A hinged wooden head needs two equal cheeks, 60,000 a year in all. Links push and pull on a rod through them to open and shut the head.

Datum: y to the rear from the robot's middle, z from the table, head shut.

- Body wall: same plane, rim at z = 76.5. Its ear, radius 5, stands at (30.25, 78.5), which is also the hinge axis.
- Face, centred on y = -30.25: 8.5 mm tabs at z = 87 and 105.3, screw at 96.2.
- Rear panel, y = 30.25: 8.5 mm tabs at z = 92 and 106.7, screw at 99.3.
- Top panel: underside at z = 116, slots 10 × 2.7 at y = ±19.2, screw hole at y = 0.
- All panels are 2.5 thick, all screws 2.3.
- Rod: 2.5 across, at (12.5, 91.1), pulling with 33 N.
- A palm presses each cheek down with 50 N.

The same shape serves left and right, so one laser program cuts all 60,000. The material is 2.5 mm plywood.

The cheek stands 39.5 mm high on the body's rim and carries the palm's 50 N straight down. At the rear its corner is cut away 5.6 mm from the hinge axis, so it turns round the 5 mm ear with 0.6 mm to spare.

The rod passes through a 2.8 mm hole, where 33 N bears with 33 / (2.5 × 2.5) = 5.3 MPa. Slots 2.7 mm wide take the tabs of face and rear panel, and they lie inside the cheek's edges so that wood surrounds them. The front edge therefore stands 2.5 mm proud of the face, with its corners slanted. Two sprung tabs on top enter the top panel, with a screw notch between them.

The part in build123d (millimetres):

```python
"""Head side, drawn flat: X is the brief's y and Y its z, from the same datum; Z is the thickness, toward the robot's left."""

from math import cos, radians, sin
from build123d import *

PLY = 2.5  # basswood craft plywood
SLOT_W = PLY + 0.2
TAB = 8.5
TOP_TAB = 10
SLIT_ROOT, FINGER = 2.3, 2.4  # relief slits leave a springy finger at each side of a tab
SLIT = 0.4  # two passes of the beam wide
PILOT = 1.8
CLEAR = 2.5
SCREW_SLOT = 4  # depth of the notch in a panel's edge that a screw bites into
RUN_PLAY = 0.3
LEAD_IN = 0.3
MOUTH_Z = 76.5
CROWN_Z = 116
IN_Y = 29
OUT_Y = IN_Y + PLY
WALL_Y = IN_Y + PLY / 2
EDGE_Y = OUT_Y + PLY
CHEEK_RISE = 5.5  # height of the cheek's slanted front corners
FACE_TAB_Z, FACE_SCREW_Z = (87, 105.3), 96.2
NAPE_TAB_Z = (92, 106.7)
NAPE_SCREW_Z = 99.3
TOP_TAB_Y = 19.2
NECK = (WALL_Y, 78.5)
EAR_R = 5
EAR_GAP = 0.6
SHOULDER, ARM_DROOP = (-9.4, 58.8), 5.5
BOSS = (-19, 9)
LINK_LEG = 25.4
LINK_BEND = 33
LINK_RISE = 31.1
LINK_L = 2 * LINK_LEG * cos(radians(LINK_BEND / 2))
JOURNAL_D = 2.5


def polar(centre, radius, angle):
    return centre[0] + radius * cos(radians(angle)), centre[1] + radius * sin(radians(angle))


def on_arm(u, v):
    """(y, z) of a point of the robot's arms, which work the links to the rod."""
    return polar(polar(SHOULDER, u, ARM_DROOP), v, ARM_DROOP + 90)


ELBOW = on_arm(*BOSS)
TEMPLE = polar(ELBOW, LINK_L, LINK_RISE)
MIN, MID, MAX = Align.MIN, Align.CENTER, Align.MAX


def outline(*points):
    """A polygon; a third number rounds that corner."""
    with BuildSketch() as sketch:
        with BuildLine():
            Polyline(*[p[:2] for p in points], close=True)
        make_face()
        for x, y, radius in (p for p in points if len(p) == 3):
            fillet(sketch.vertices().sort_by_distance((x, y, 0))[0], radius)
    return sketch.sketch


def edge(x, y, facing):
    """A place on a panel's edge, with its Y pointing out of the panel."""
    return Location((x, y), {"up": 0, "left": 90, "down": 180, "right": -90}[facing])


def tab(width):
    """A tab with lead-in corners."""
    half = width / 2
    return outline((-half, 0), (half, 0), (half, PLY - LEAD_IN), (half - LEAD_IN, PLY), (LEAD_IN - half, PLY), (-half, PLY - LEAD_IN))


def tab_slits(width):
    """Two L-shaped slits that let a tab's sides give as it enters its slot."""
    with BuildSketch() as sketch:
        with Locations((width / 2 - FINGER, -SLIT_ROOT)):
            Rectangle(SLIT, SLIT_ROOT + PLY, align=(MIN, MIN))
            Rectangle(FINGER + SLIT, SLIT, align=(MIN, MIN))
        mirror(about=Plane.YZ)
    return sketch.sketch


def screw_notch():
    with BuildSketch() as sketch:
        Rectangle(PILOT, SCREW_SLOT, align=(MID, MAX))
    return sketch.sketch


room = EAR_R + EAR_GAP
with BuildPart() as part:
    with BuildSketch():
        add(outline((-OUT_Y, MOUTH_Z), (NECK[0] - room, MOUTH_Z, 1), (NECK[0] - room, NECK[1] + room, room), (EDGE_Y, NECK[1] + room, 1),
                    (EDGE_Y, CROWN_Z), (-OUT_Y, CROWN_Z), (-EDGE_Y, CROWN_Z - CHEEK_RISE, 3), (-EDGE_Y, MOUTH_Z + CHEEK_RISE, 3)))
        with Locations(edge(TOP_TAB_Y, CROWN_Z, "up"), edge(-TOP_TAB_Y, CROWN_Z, "up")):
            add(tab(TOP_TAB))
            add(tab_slits(TOP_TAB), mode=Mode.SUBTRACT)
        with Locations(edge(0, CROWN_Z, "up")):
            add(screw_notch(), mode=Mode.SUBTRACT)
        with Locations(*[(-WALL_Y, z) for z in FACE_TAB_Z], *[(WALL_Y, z) for z in NAPE_TAB_Z]):
            Rectangle(SLOT_W, TAB, mode=Mode.SUBTRACT)
        with Locations((-WALL_Y, FACE_SCREW_Z), (WALL_Y, NAPE_SCREW_Z)):
            Circle(CLEAR / 2, mode=Mode.SUBTRACT)
        with Locations(TEMPLE):
            Circle((JOURNAL_D + RUN_PLAY) / 2, mode=Mode.SUBTRACT)
    extrude(amount=PLY)

result = part.part
```
